- One half of the closed housing of a spring-driven arm support. The other half meets it at z = 0. Three M2.5 countersunk screws at (36.5, 24.5), (54, −23.5) and (101, −24.8), and the slide blocks' two at x = 225, run into inserts in the other half.
- Datum: pivot axis; x down the arm, y to the front edge.
- Fork round the head: lugs at z = 11.3, web 29.4 mm from the pivot.
- Pivot hub: 19 mm spigot, 37 mm flange at z = 9, three M2.5 screws on a 30 mm circle, one toward +y.
- Springs, 17 mm across, at y = −12.8, 4.5, 21.8; a 5 mm pin at (225, 4.5) brings 283 N.
- Steel guide plate, z = 5.5 to 8, within x = 21 to 77, y = −22.5 to 19; holes (33, 2.5), (58, 4.5); 315 N per roller.
- Two 3 mm dowels, ending at z = 9, at (25.5, −18.5) and (63, −16); they keep this plate in line with the other half's.
- 3 mm pin, ending at z = 9, sliding along y = 13.15, x = 89 to 111; 44 N.
- 3 mm link sweeping round the head at the seam.
- Magnet, 12 × 3 × 8 mm, at (199.5, −28).
- Outside: slide blocks screwed at x = 146 and 225, y = −21 and 25.
- Dust, sweat; 1,000 a year.

So many seats in one thin half call for a moulding; milling them 1,000 times a year would cost far more. PA6-GF30 is stiff enough at a 2 mm wall. The half is 11 mm deep, which clears the 8.5 mm spring radius and stays 0.3 mm inside the lugs. The sides have 1 degree of draft.

The guide plate lies on a 1 mm ledge inside a pocket wall, bedded in epoxy that fills the 0.1 mm of play. So the wall takes the roller load, and two staked posts only hold the plate down. The posts are drawn as staked; they leave the mould 4.4 mm thick and 3.9 mm long. The spring pin sits in a boss tied to the end wall: 283 N over 5 × 6.7 mm is 8.4 MPa.

Two rails 3.3 mm apart guide the sliding pin. The floor between them is sunk 0.5 mm, so the pin's end doesn't rub. The head is cut back 2 mm at the seam for the link. With the other half's cut this leaves a 4 mm slot round the head, where dust and sweat can get in. The link needs the slot open, so this half can't keep them out: the steel parts inside must be protected against rust, and run without grease, which would hold the dust.

A 1.2 mm lip covers the seam from x = 60 mm on, except beside one screw and at the magnet. Bosses 4.8 mm high enter the slide blocks, two with inserts and two with through holes.

The part in build123d (millimetres):

```python
"""Inner shell left."""

import cmath
import math
from functools import cache
from build123d import *

HEAD_R, HALF, WALL, DRAFT = 29, 11, 2, 1
FLOOR = HALF - WALL
FRONT, BEVEL, BEVEL_BLEND, STEP_X = 33, 3.5, 2.5, 34
END_X, END_SLANT = 231, 14
SLOT_HALF, SLOT_FRONT, SLOT_BACK = 2, 6, 30
LIP_FROM, LIP_HIGH = 60, 1.2
CENTRE_Y = 2  # line of the slide
BOSS_D = 6.4
SMALL_CLEAR = 2.9
INSERT_D = 3.5
SHELL_SCREWS = [(36.5, 24.5), (54, -23.5), (101, -24.8)]
HUB_CIRCLE = 30
HUB_START = 90
HUB_SPIGOT = 19
MAGNET_X, MAGNET_Y, MAGNET = 199.5, -28, (12, 3, 8)
LIP_PLAY = 0.2
GUIDE_T = 2.5
POST_D = 4.5
POST_ROOT = 0.5
POSTS = [(33, 2.5), (58, 4.5)]
LEDGE_HIGH, LEDGE_WIDE = 1, 1.2  # the ledge under the guide plate's rim sets it level with the middle of its rollers
POCKET_HIGH = LEDGE_HIGH + GUIDE_T
GUIDE_OUTLINE = [(21, 2), (21, -22.5), (30, -22.5), (36, -17), (46, -17), (50, -20), (70, -20), (77, -11), (75, -3), (59, 12), (54, 19), (42, 19), (38, 10)]
POCKET_PLAY, POCKET_WALL, GUIDE_DOWEL, GUIDE_DOWELS = 0.1, 2, (3, 18), [(25.5, -18.5), (63, -16)]
GUIDE_PIN_D = 3
RAIL_FROM, RAIL_TO, RAIL_WIDE, RAIL_HIGH, RAIL_GAP, RAIL_SUNK = 86, 114, 1.4, 2.4, GUIDE_PIN_D + 0.3, 0.5
PACK_Y = 4.5
ANCHOR_X = 225
ANCHOR_PIN = (5, 18)
ANCHOR_ROOM = 1.7
SPRING_PITCH = 17.3
BLOCK_X = (146, 225)
BLOCK_SCREW = 23
BLOCK_BOSS = 4.8
UP = Vector(0, 0, 1)
ON_FLOOR = (Align.CENTER, Align.CENTER, Align.MIN)
HANGING = (Align.CENTER, Align.CENTER, Align.MAX)


def polar(radius, angle):
    return cmath.rect(radius, math.radians(angle))


def xy(z):
    return z.real, z.imag


HUB_SCREWS = [xy(polar(HUB_CIRCLE / 2, HUB_START + 120 * k)) for k in range(3)]
BLOCK_SCREWS = [[(x, CENTRE_Y + s * BLOCK_SCREW) for s in (-1, 1)] for x in BLOCK_X]
CASE_SCREWS = SHELL_SCREWS + BLOCK_SCREWS[1]


def shell_outline(inset=0):
    step = FRONT - HEAD_R
    back_end = END_X + (FRONT + HEAD_R) * math.tan(math.radians(END_SLANT))
    with BuildSketch() as outline:
        with BuildLine():
            Polyline((0, -HEAD_R), (back_end, -HEAD_R), (END_X, FRONT), (STEP_X + step, FRONT), (STEP_X, HEAD_R), (0, HEAD_R))
            ThreePointArc((0, HEAD_R), (-HEAD_R, 0), (0, -HEAD_R))
        make_face()
        fillet(outline.vertices().filter_by_position(Axis.X, 1, 300), 3)
        if inset:
            offset(amount=-inset)
    return outline.sketch


def shell_body(inset, high):
    """Half of the module's body, `inset` inside its skin: drafted sides and the bevel along the front edge."""
    outline, bevel = shell_outline(inset), FRONT - BEVEL + HALF - inset * math.sqrt(2)
    with BuildPart() as body:
        extrude(outline, high, taper=DRAFT)
        chamfer(body.edges().group_by(Axis.Z)[-1], 0.5)
        with BuildSketch(Plane.YZ):
            Polygon((bevel - high - 5, high), (bevel - high, high), (bevel - 2, 2), (bevel, 20), (bevel - high - 5, 20), align=None)
            if not inset:
                fillet(vertices().sort_by_distance((bevel - high, high))[0], BEVEL_BLEND)
        extrude(amount=300, mode=Mode.SUBTRACT)
    return body.part


def seam_ring(outside, inside, gap):
    """The plan of the lip; it breaks off at the third screw, whose insert in the other half needs the whole wall"""
    outer, inner = shell_outline(outside), shell_outline(inside)
    with BuildSketch() as ring:
        add(outer)
        add(inner, mode=Mode.SUBTRACT)
        split(bisect_by=Plane.YZ.offset(LIP_FROM))
        with Locations(SHELL_SCREWS[2]):
            Rectangle(gap, 2 * BOSS_D, mode=Mode.SUBTRACT)
    return ring.sketch


def magnet_pocket():
    with BuildPart() as pocket:
        with BuildSketch():
            with Locations((MAGNET_X, MAGNET_Y)):
                Rectangle(MAGNET[0] + 0.3, MAGNET[1] + 0.3)
        extrude(amount=MAGNET[2] / 2 + 0.1, taper=0.6)
    return pocket.part


def guide_outline(play=0):
    with BuildSketch() as outline:
        Polygon(*GUIDE_OUTLINE, align=None)
        fillet(outline.vertices(), 4)
        if play:
            offset(amount=play)
    return outline.sketch


def guide_pocket():
    """The wall round a guide plate and the ledge under its rim, on the shell's floor"""
    outside, inside, ledge = [Plane.XY.offset(FLOOR - POCKET_HIGH) * guide_outline(play) for play in (POCKET_PLAY + POCKET_WALL, POCKET_PLAY, -LEDGE_WIDE)]
    with BuildPart() as wall:
        extrude(outside, POCKET_HIGH, dir=UP)
        extrude(inside, GUIDE_T, dir=UP, mode=Mode.SUBTRACT)
        extrude(ledge, POCKET_HIGH, dir=UP, mode=Mode.SUBTRACT)
    return wall.part


@cache
def half_shell():
    """What both shells share, drawn on the +z side of the seam."""
    skin, room, pocket, guide_wall = shell_body(0, HALF), shell_body(WALL, FLOOR), magnet_pocket(), guide_pocket()
    anchor_hole = turned((0, 0), (ANCHOR_PIN[0] / 2 + 0.7, 0), (ANCHOR_PIN[0] / 2 + 0.7, ANCHOR_ROOM), (ANCHOR_PIN[0] / 2 + 0.075, ANCHOR_ROOM + 0.6),
                         (ANCHOR_PIN[0] / 2 + 0.075, ANCHOR_PIN[1] / 2 + 0.2), (0, ANCHOR_PIN[1] / 2 + 0.2))
    with BuildPart() as shell:
        add(skin)
        add(room, mode=Mode.SUBTRACT)
        with BuildSketch(Plane.XY.offset(FLOOR + 0.5)):  # screw bosses, tied to the wall
            for x, y in CASE_SCREWS:
                wall = (FRONT if x > LIP_FROM else HEAD_R + 1) - 1 if y > 0 else 1 - HEAD_R
                with Locations((x, y)):
                    Circle(BOSS_D / 2)
                with Locations((x, (y + wall) / 2)):
                    Rectangle(1.8 if abs(wall - y) > 5 else 4.4, abs(wall - y))
            with Locations((MAGNET_X, 1 - HEAD_R)):  # walls of the magnet's pocket
                Rectangle(MAGNET[0] + 3, MAGNET[1] + 0.2, align=(Align.CENTER, Align.MIN))
        extrude(amount=-FLOOR - 0.5, taper=0.6)
        add(skin, mode=Mode.INTERSECT)
        add(pocket, mode=Mode.SUBTRACT)
        add(guide_wall)
        with Locations(*[(x, y, FLOOR) for x, y in GUIDE_DOWELS]):  # room for the dowels' ends
            Cylinder(GUIDE_DOWEL[0] / 2 + 0.3, 0.2, align=ON_FLOOR, mode=Mode.SUBTRACT)
        with BuildSketch(Plane.XY.offset(FLOOR + 0.5)):  # anchor boss, and its rib to the end wall
            with Locations((ANCHOR_X, PACK_Y)):
                Circle(4.8)
                Rectangle(12, 1.6, align=(Align.MIN, Align.CENTER))
        extrude(amount=ANCHOR_ROOM - FLOOR - 0.5, taper=0.6)
        with Locations((ANCHOR_X, PACK_Y)):
            add(anchor_hole, mode=Mode.SUBTRACT)
        with BuildSketch(Plane.YZ.offset(RAIL_FROM)):  # rails for the sliding pin, with a lead-in
            with Locations((PACK_Y + SPRING_PITCH / 2, FLOOR)), GridLocations(RAIL_GAP + RAIL_WIDE, 0, 2, 1):
                Rectangle(RAIL_WIDE, RAIL_HIGH, align=(Align.CENTER, Align.MAX))
            chamfer(vertices().group_by(Axis.Y)[0], 0.4)
        extrude(amount=RAIL_TO - RAIL_FROM)
        with Locations((RAIL_FROM, PACK_Y + SPRING_PITCH / 2, FLOOR)):  # the floor is sunk between the rails, for the pin's end
            Box(RAIL_TO - RAIL_FROM, RAIL_GAP, RAIL_SUNK, align=(Align.MIN, Align.CENTER, Align.MIN), mode=Mode.SUBTRACT)
        for end, side in ((SLOT_FRONT, Align.MIN), (SLOT_BACK, Align.MAX)):  # slot for the setting link
            with Locations((end, 0)):
                Box(80, 40, SLOT_HALF, align=(Align.MAX, side, Align.MIN), mode=Mode.SUBTRACT)
        with Locations((0, 0, HALF)):
            Hole((HUB_SPIGOT + 0.15) / 2, WALL)
            with Locations(*HUB_SCREWS):
                CounterSinkHole(SMALL_CLEAR / 2, 2.8, WALL, 90)
    return shell.part


@cache
def inner_shell():
    shell, lip = half_shell(), seam_ring(WALL / 2 + LIP_PLAY / 2, WALL, BOSS_D + 2 * LIP_PLAY)
    with BuildPart() as part:
        add(shell)
        extrude(lip, -LIP_HIGH)
        with Locations((MAGNET_X, MAGNET_Y)):
            Box(MAGNET[0] + 0.3, MAGNET[1] + 0.3, LIP_HIGH, align=HANGING, mode=Mode.SUBTRACT)
        with Locations(*[(x, y, HALF) for row in BLOCK_SCREWS for x, y in row]):
            Cone(BOSS_D / 2, BOSS_D / 2 - 0.05, BLOCK_BOSS, align=ON_FLOOR)
        with Locations(*[(x, y, HALF + BLOCK_BOSS) for x, y in BLOCK_SCREWS[0]]):
            Hole(INSERT_D / 2, BLOCK_BOSS + WALL)
        with Locations(*[(x, y, HALF + BLOCK_BOSS) for x, y in BLOCK_SCREWS[1]]):
            Hole(SMALL_CLEAR / 2)
        with Locations(*[(x, y, HALF) for x, y in SHELL_SCREWS]):
            CounterSinkHole(SMALL_CLEAR / 2, 2.8, HALF, 90)
    return part.part


def turned(*profile):
    """A round piece about z, from the corners (radius, z) of its half section."""
    with BuildPart() as part:
        with BuildSketch(Plane.XZ):
            with BuildLine():
                Polyline(*profile, close=True)
            make_face()
        revolve(axis=Axis.Z)
    return part.part


shell = inner_shell()
staked = True  # the posts as heat staked into the guide plate; False draws them as they leave the mould

post, root, moulded = POST_D / 2, POST_D / 2 + POST_ROOT, POST_D / 2 - 0.05
shape = turned((0, 0), (root, 0), (post, -POST_ROOT), (post, POST_ROOT - POCKET_HIGH), (root, -POCKET_HIGH), (0, -POCKET_HIGH))
if not staked:
    long = shape.volume / math.pi / moulded**2
    shape = turned((0, 0), (root - 0.05, 0), (moulded + 0.03, 0.08 - POST_ROOT), (moulded - 0.03, -long), (0, -long))
with BuildPart() as part:
    add(shell)
    with Locations(*[(x, y, FLOOR) for x, y in POSTS]):
        add(shape)

result = part.part
```
